- Joins a drone's hatch cover to the latch below it, and keeps the hatch screw with the cover.
- Datum: top of the latch disc, on the screw's axis; mm.
- The cover's domed, sloping underside is about 33 up. It has a 7 mm hole on the axis.
- The M3 screw is 12 long under its head and turns in a ferrule 6.4 across and 6 high, which is bonded into this part.
- The screw's thread is in a plate from 6 to 9 below the datum.
- Two M2 screw heads stand on the disc, 6 each side of the axis. They are 4 across and 1.6 high.
- Lift on the cover: 10 N here.
- The crew turns the screw from above with a 2.5 mm key.
- Outdoors; 300 a year.

The top must fit a sloping dome and the bottom must stand between two screw heads. A printed PA12 post does both in one piece, with no tool.

The body is 12 mm across. Its lower face starts 1.8 mm up and so clears the 1.6 mm heads. A 7 mm spigot reaches down between them, 0.5 mm from each, and stands on the disc.

The ferrule's seat is 3 mm up. From there the 12 mm screw reaches 9 mm below the disc's top, through the full depth of the threaded plate. Clamping squeezes only the post's lowest 3 mm, so tightening doesn't press the thin cover out of shape.

Above the seat a 6.8 mm bore takes ferrule and key and leaves a 2.6 mm wall. About 75 mm² of the top is bonded to the cover; 10 N gives 0.13 MPa.

CAD program (build123d, mm):

```python
"""Rear hatch post. Stands on the latch disc"""

import functools
import math
from build123d import *

PLY = 3
PLAY = 0.2
GLUE = 0.1
M3_CLEAR = 3.4
POD_WALL = 1.2
POD_MIDDLE = -290
POD_HIGH, POD_FULL, POD_LEAN, BELLY_FLOOR = 70, 2.8, 0.03, -46
BELLY_FLAT = (0.75, 0.55)  # the flat of the belly as a share of the outline: sides and nose, tail
POD_FOOT = [(0, -92), (25, -94.5), (45, -100.5), (67, -113), (90, -137), (106, -165), (117.5, -202), (123, -250), (123.5, -300), (122, -345), (114.5, -374), (104, -396), (91, -419), (75, -437.5), (55, -448.5), (30, -453), (0, -454)]
BELLY_FOOT = [*POD_FOOT[:10], (116, -376), (105.5, -402), (94.2, -422.8), (79.3, -440.2), (59.6, -451.5), (39.8, -456.5), (20, -458.6), (0, -459)]  # the belly's half outline; this post doesn't use it
RECESS = 1.8
DECK_Z = 22
LATCH_Y = -172.5
FERRULE_D = 6.4
HATCH_POST_D = 12
POST_SPIGOT = 1.8
REAR_SEAT = DECK_Z + 2 * PLY + 3
ON = (Align.CENTER, Align.CENTER, Align.MIN)


def both_sides(half):
    """A closed outline from its half at +x."""
    return [*half, *((-x, y) for x, y in reversed(half) if x)]


def inset_points(half, inset):
    points = [Vector(p) for p in both_sides(half)]
    ways = [(b - a).normalized() + (c - b).normalized() for a, b, c in zip([points[-1], *points], points, [*points[1:], points[0]])]
    return [p + Vector(w.Y, -w.X).normalized() * inset for p, w in zip(points, ways)]


def oval(half, inset=0.0, across=1.0, behind=1.0, z=0.0):
    """A smooth closed line through a half outline: inset, then drawn in toward the pod's middle by the shares across (also ahead) and behind. z: one height, or one for each point."""
    plain, steps = inset_points(half, 0), [0.0]
    for a, b in zip(plain, [*plain[1:], plain[0]]):
        steps.append(steps[-1] + (b - a).length)
    heights = z if isinstance(z, list) else [z] * len(plain)
    drawn = [Vector(p.X * across, POD_MIDDLE + (p.Y - POD_MIDDLE) * (behind if p.Y > POD_MIDDLE else across), h) for p, h in zip(inset_points(half, inset), heights)]
    return Wire([Edge.make_spline(drawn, periodic=True, parameters=steps)])


@functools.cache
def dome(side, inset):
    """The pod above the chord plane (side 1) or the flat-bottomed belly below it, lofted through level rings."""
    rings = []
    for degrees in range(0, 82, 9):
        c, s = math.cos(math.radians(degrees)), math.sin(math.radians(degrees))
        if side > 0:
            r = (c ** POD_FULL + s ** POD_FULL) ** (-1 / POD_FULL)
            share = r * c * (1 - POD_LEAN * r * s)
            rings.append(oval(POD_FOOT, inset, share, share, (POD_HIGH - inset) * r * s))
        else:
            s /= math.sin(math.radians(81))
            c = (c - math.cos(math.radians(81)) * s) * (1 - POD_LEAN * s)
            rings.append(oval(BELLY_FOOT, inset * (1 - 0.85 * s ** 3), *(flat + (1 - flat) * c for flat in BELLY_FLAT), (BELLY_FLOOR - POD_WALL + inset) * s))
    return Solid.make_loft(rings)


HATCH_UNDER = RECESS - 0.2
y = LATCH_Y
foot = DECK_Z + 2 * PLY
seat = REAR_SEAT
spigot = POST_SPIGOT

with BuildPart() as piece:
    with Locations((0, 0, spigot)):
        Cylinder(HATCH_POST_D / 2, POD_HIGH, align=ON)
    Cylinder(3.5, seat - foot, align=ON)
    add(dome(1, HATCH_UNDER + GLUE).translate((0, -y, -foot)), mode=Mode.INTERSECT)
    with Locations((0, 0, seat - foot)):
        Cylinder(FERRULE_D / 2 + PLAY, POD_HIGH, align=ON, mode=Mode.SUBTRACT)
    Hole(M3_CLEAR / 2)

result = piece.part
```
